Each vacuum interrupter is a ceramic cylinder of 100 mm outside diameter, closed by a metal cap at both ends. One cap design should serve both. Levels are from the cap's flat outside face, inward.

- Rim: meets the flat flange of a thin seal ring, 84 to 90 mm in diameter, at level 7 mm.
- Fixed end: a copper stem of 38 mm passes through, with a 60 mm shoulder on the outside face. A getter ring, 56 to 68 mm in diameter, lies flat on the inside.
- Moving end: a plastic guide of 37.9 mm passes through, and a bellows of 40 mm bore and 56 mm outside stands on the inside face.
- Seal ring, fixed stem and bellows are joined vacuum-tight, the first two with silver-copper filler.
- Outside air presses with 0.1 N/mm².
- 1600 A at 50 Hz flows through the middle and must not heat the cap.
- Nothing may stand out beyond the ceramic.
- Six per breaker, 4,800 a year.

Both ends need a round, airtight dish with a hole, so one spinning from 1.5 mm sheet serves for both, with one tool for 4,800 a year.

Stainless 304 is hardly magnetic. A ring of plain steel round 1600 A would be heated by the alternating field. The cap is nickel plated so that the filler wets it, and this is done before the bellows or the getter is welded on: salts from the bath would stay in the bellows' folds and foul the vacuum. A few µm of electrolytic nickel, free of phosphorus, do not harm the weld.

The 38.1 mm hole leaves 0.05 mm round the fixed stem, a gap that filler can bridge, and it also passes the guide at the other end.

The floor is flat out to about 69 mm diameter, enough for the bellows, the getter and the stem's shoulder. From there a slanted wall steps 5.5 mm inward to a flat rim of 94 mm outside diameter, which meets the seal ring. The step stiffens the thin sheet against the air, which presses with 0.1 x π x 47² = 0.7 kN, and the rim stays 3 mm inside the ceramic's edge.

CAD program (build123d, mm):

```python
"""End cap."""

import math
from build123d import *

def arm(centre, length, angle):
    return centre[0] + length * math.cos(math.radians(angle)), centre[1] + length * math.sin(math.radians(angle))


def heading(start, end):
    return math.degrees(math.atan2(end[1] - start[1], end[0] - start[0])) % 360


END_CAP_H = 7
END_CAP_T = 1.5


def corner(before, here, after):
    """Start, middle and end of the arc that rounds a corner (u, v, radius)."""
    a, b, c = (Vector(*p[:2]) for p in (before, here, after))
    back, on = (a - b).normalized(), (c - b).normalized()
    half = math.radians(back.get_angle(on)) / 2
    reach = here[2] / math.tan(half)
    return [b + back * reach, b + (back + on).normalized() * (here[2] / math.sin(half) - here[2]), b + on * reach]


def outline(*points):
    """A closed outline; a third number rounds that corner."""
    corners = [corner(points[k - 1], p, points[(k + 1) % len(points)]) if len(p) > 2 and p[2] else [Vector(*p[:2])] for k, p in enumerate(points)]
    with BuildSketch() as sketch:
        with BuildLine():
            for here, following in zip(corners, corners[1:] + corners[:1]):
                if len(here) == 3:
                    ThreePointArc(*here)
                if (following[0] - here[-1]).length > 1e-6:
                    Line(here[-1], following[0])
        make_face()
    return sketch.sketch


def sheet_faces(path, t, r):
    """Both faces of a sheet that lies on the left of the path, with the radii of its bends."""
    near, far = [], []
    for k, p in enumerate(path):
        into, out = heading(*path[max(k - 1, 0):][:2]), heading(*path[min(k, len(path) - 2):][:2])
        bend = (out - into + 180) % 360 - 180
        near.append((*p, bend and r + t * (bend > 0)))
        far.append((*arm(p, t / math.cos(math.radians(bend / 2)), into + bend / 2 + 90), bend and r + t * (bend < 0)))
    return near, far


def folded(t, *path, r=None):
    """The section of a folded sheet; the inside radius is one thickness unless given."""
    near, far = sheet_faces(path, t, r or t)
    return outline(*near, *far[::-1])


LATHE_PLANES = {"X": (Plane.YX, Axis.X), "Y": (Plane.XY, Axis.Y), "Z": (Plane.XZ, Axis.Z)}


def spin(axis, sketch, mode=Mode.ADD, centre=(0, 0, 0)):
    """Revolves a section drawn in (radius, level)."""
    plane, line = LATHE_PLANES[axis]
    revolve(Pos(centre) * (plane * sketch), Axis(centre, line.direction), mode=mode)


rim = END_CAP_H - END_CAP_T
with BuildPart() as cap:
    spin("Z", folded(END_CAP_T, (19.05, 0), (37, 0), (41, rim), (47, rim), r=3))

result = cap.part
```
